Each boom of a survey drone has two carbon tubes, 30 mm outside, whose ends stop 35 mm before and behind the point where its leads come down from the wing; this part must join the tubes in line there and let the leads in. Taking that point as datum, a lift rotor pulls up with 150 N at 713 mm ahead and another at 552 mm behind, and six leads up to 5.5 mm thick arrive from above within 18 mm fore and aft and 5 mm to each side, then turn both ways into the tubes. It is enclosed in a fairing, sees damp but no rain, and 100 are needed a year.

The leads need the inside of the boom, so I join the tubes from the outside. A 7075-T6 tube, 34 mm with a 1.9 mm wall, has a bore of 30.2 mm, which leaves a 0.1 mm glue line around the carbon. That is no stock size of drawn tube, and 26 m a year don't pay for a drawing of its own, so the sleeve is bored and turned from 40 mm bar. Then its port is milled, and it is anodised for bonding.

It is 260 mm long, from 125 behind the datum to 135 ahead. That laps the rear tube by 90 mm and the front one, with the longer lever, by 100.

The port on top is 56 x 16 mm with 7 mm corners. The leads fill about 36 x 10 of it as they arrive, and the rest is room for their bends. It is also the weakest section: 150 N x 713 mm is 107 N m, and with the port cut out about 883 mm³ remains, so 121 MPa against a yield of 503. The port stays 7 mm short of each tube's end. The leads pass 3 mm from its sides, where vibration could chafe them through on the sharp edges that milling leaves, so these are rounded to a radius of 0.5 mm, inside and out, before the sleeve is anodised.

The model, in CadQuery:

```python
"""Boom sleeve. Joins the boom's tubes inside the fairing; the leads enter by its port"""

import cadquery as cq

PLUG_AT = (170, 9)
SLEEVE_D, SLEEVE_WALL, SLEEVE_Y, PORT = 34, 1.9, (45, 305), (16, 56)
PORT_R = 7
PORT_EDGE_R = 0.5  # the port's edges are rounded, inside and out, so that they don't chafe the leads

port = (
    cq.Workplane("XY")
    .box(PORT[1], PORT[0], SLEEVE_D, centered=(True, True, False))
    .edges("|Z")
    .fillet(PORT_R)
)

result = (
    cq.Workplane("YZ")
    .workplane(offset=SLEEVE_Y[0] - PLUG_AT[0])
    .circle(SLEEVE_D / 2)
    .circle(SLEEVE_D / 2 - SLEEVE_WALL)
    .extrude(SLEEVE_Y[1] - SLEEVE_Y[0])
    .cut(port)
    .edges("not |Z")
    .filter(lambda e: e.Center().z > 1)
    .fillet(PORT_EDGE_R)
)
```
